- The bearing-carrying half of a double idler wheel, which returns a linked track at the end away from its motor.
- Datum: outer face of the frame's leg, measured outward along the axle.
- Two ball bearings, 5 x 11 x 5 mm, run between axle shoulders at 7.0 and 27.0 mm. Those shoulders touch only the inner rings; the wheel needs a little end play.
- Track: its knuckles run at 23.8 mm radius. A row of guide horns begins at 21.0 mm.
- Outer half, moulded in ABS: a spigot of 12.2 mm, tapering 1 degree a side, enters from outside. Its shoulder is at 36.2 mm and its tip at 30.2 mm. The two are joined for good, and nothing from that joint may reach the bearings.
- Load: 32 N of track pull and, across it, 18 N of weight, centred at 22.5 mm.
- 6,000 a year, indoors.

Where the bearings go decides this wheel. Both sit in this half, with their centres at 9.65 and 24.35 mm, so the track's pull at 22.5 mm falls between them.

The piece is moulded in ABS, which can be cemented to the outer half. ABS cracks under a steady press fit, so the seats are 11.1 mm, clear of the 11 mm bearings, and six small crush ribs in each seat do the gripping. A ledge behind each bearing locates it.

The rim is 12 mm wide and 47.4 mm across, and stops 0.5 mm short of the guide horns. A 1.6 mm web with six ribs joins it to the hub.

The hub runs on outward to 36.2 mm as a socket for the spigot, with 0.1 mm on the diameter for cement. The spigot's tip stays 3.35 mm from the outer bearing, which keeps the cement away from it.

The model, in CadQuery:

```python
"""Inner idler. Z points outward along the axle, and Z = 0 is the outer face of the web, 18.0 mm outward of the leg's outer face.
Names that end in _X are measured from the frame's middle, 43 mm inward of that face of the leg."""

from math import radians, sin, tan
import cadquery as cq

LEAD_IN = 0.3
DRAFT, WALL, RIB, ROOT_R, FIT = 1, 1.6, 1.2, 0.6, 0.1  # of the mouldings
CORE_DRAFT = 0.5  # draft on core pins
SLIP, CEMENT_GAP = 0.2, 0.1  # play across a moulded seat, and across a cemented one
CRUSH_R, CRUSH, CRUSH_TIP = 0.3, 0.04, 0.8  # crush ribs in a seat: radius, how far they are flattened, lead-in
PITCH = 8
TEETH = 20
TOOTH_ANGLE = 360 / TEETH
PITCH_R = PITCH / 2 / sin(radians(TOOTH_ANGLE / 2))
KNUCKLE_R = 1.75
FRAME_W = 86
LEG_OUT = FRAME_W / 2
HUB_STEP = 0.4
RIBS = 6
IDLER_R = PITCH_R - KNUCKLE_R - FIT
IDLER_X = 84
RIM_EDGE = 0.8
DISH_DEPTH = 2.8
IDLER_BORE = 9
INNER_WHEEL_X, INNER_RIM_L = 51.5, 12
IDLER_WEB_X, IDLER_RIB_H = 61, 3
SPIGOT_D = IDLER_BORE + 2 * WALL
SOCKET_L = IDLER_X - DISH_DEPTH - HUB_STEP - WALL - IDLER_WEB_X  # the hub reaches the shoulder of the outer half's spigot
BEARING_D = 11
BEARING_W = 5
SEAT_D, ABUTMENT_D = BEARING_D + FIT, 9.8
SLEEVE_L = 27
END_PLAY = 0.15
SPACER_L = 6
SHOULDER_L = 1
BEARING_IN_X = LEG_OUT + SPACER_L + SHOULDER_L + END_PLAY  # outer faces of the two bearings
BEARING_OUT_X = LEG_OUT + SLEEVE_L - END_PLAY
SLOPE, CORE_SLOPE = (tan(radians(angle)) for angle in (DRAFT, CORE_DRAFT))


def half_section(*corners):
    """A section for revolving, from (radius, z) corners."""
    return cq.Workplane("XZ").polyline(corners).close()


def crush_rib(length):
    """It stands on Z = 0, mostly sunk in the wall of a seat."""
    section = half_section((0, 0), (CRUSH_R, 0), (CRUSH_R, length - CRUSH_TIP), (FIT / 2, length), (0, length))
    return section.revolve(360, (0, 0), (0, 1)).val()


def facing(z, direction):
    """A workplane at height z that faces up (1) or down (-1)."""
    return cq.Workplane(cq.Plane((0, 0, z), (1, 0, 0), (0, 0, direction)))


low, high = INNER_WHEEL_X - IDLER_WEB_X, INNER_WHEEL_X + INNER_RIM_L - IDLER_WEB_X
foot, top = BEARING_IN_X - IDLER_WEB_X, BEARING_OUT_X - IDLER_WEB_X
floor_in, floor_out = foot + BEARING_W, top - BEARING_W
seat, ledge, socket, rim = SEAT_D / 2, ABUTMENT_D / 2, (SPIGOT_D + CEMENT_GAP) / 2, IDLER_R - WALL
mouth, hub = seat + CORE_SLOPE * BEARING_W, seat + WALL + SLIP
grip = crush_rib(BEARING_W - 2 * LEAD_IN)

wheel = half_section(
    (ledge, 0), (ledge - CORE_SLOPE * floor_in, floor_in), (seat, floor_in), (mouth, foot + LEAD_IN), (mouth + LEAD_IN, foot), (hub, foot),
    (hub - SLOPE * foot, -WALL), (rim + SLOPE * low, -WALL), (rim, low), (IDLER_R - RIM_EDGE, low),
    (IDLER_R + SLOPE * low, low + RIM_EDGE), (IDLER_R, 0), (IDLER_R - SLOPE * high, high - RIM_EDGE), (IDLER_R - RIM_EDGE, high),
    (rim, high), (rim - SLOPE * high, 0), (socket + WALL, 0), (socket + WALL - SLOPE * SOCKET_L, SOCKET_L),
    (socket + LEAD_IN, SOCKET_L), (socket, SOCKET_L - LEAD_IN), (socket - SLOPE * (SOCKET_L - top), top + LEAD_IN),
    (mouth, top), (seat, floor_out), (ledge + CORE_SLOPE * floor_out, floor_out),
).revolve(360, (0, 0), (0, 1))

# Roots of the web, at the hub and at the rim
wheel = (
    wheel.edges("%CIRCLE")
    .filter(lambda e: hub < e.radius() < rim and -WALL - 0.01 < e.Center().z < 0.01)
    .fillet(ROOT_R)
)

ribs = (
    facing(-WALL, -1)
    .polarArray((IDLER_R + seat) / 2, 0, 360, RIBS)
    .rect(rim - seat, RIB)
    .extrude(IDLER_RIB_H, taper=DRAFT)
)
wheel = wheel.union(ribs)

# The seats are clear of the bearings, and only crush ribs grip them, with about 5 MPa round the hub
for floor, direction in ((floor_in, -1), (floor_out, 1)):
    grips = (
        facing(floor, direction)
        .polarArray(BEARING_D / 2 - CRUSH + CRUSH_R, 0, 360, RIBS)
        .eachpoint(lambda loc: grip.moved(loc), True)
    )
    wheel = wheel.union(grips)

result = wheel
```
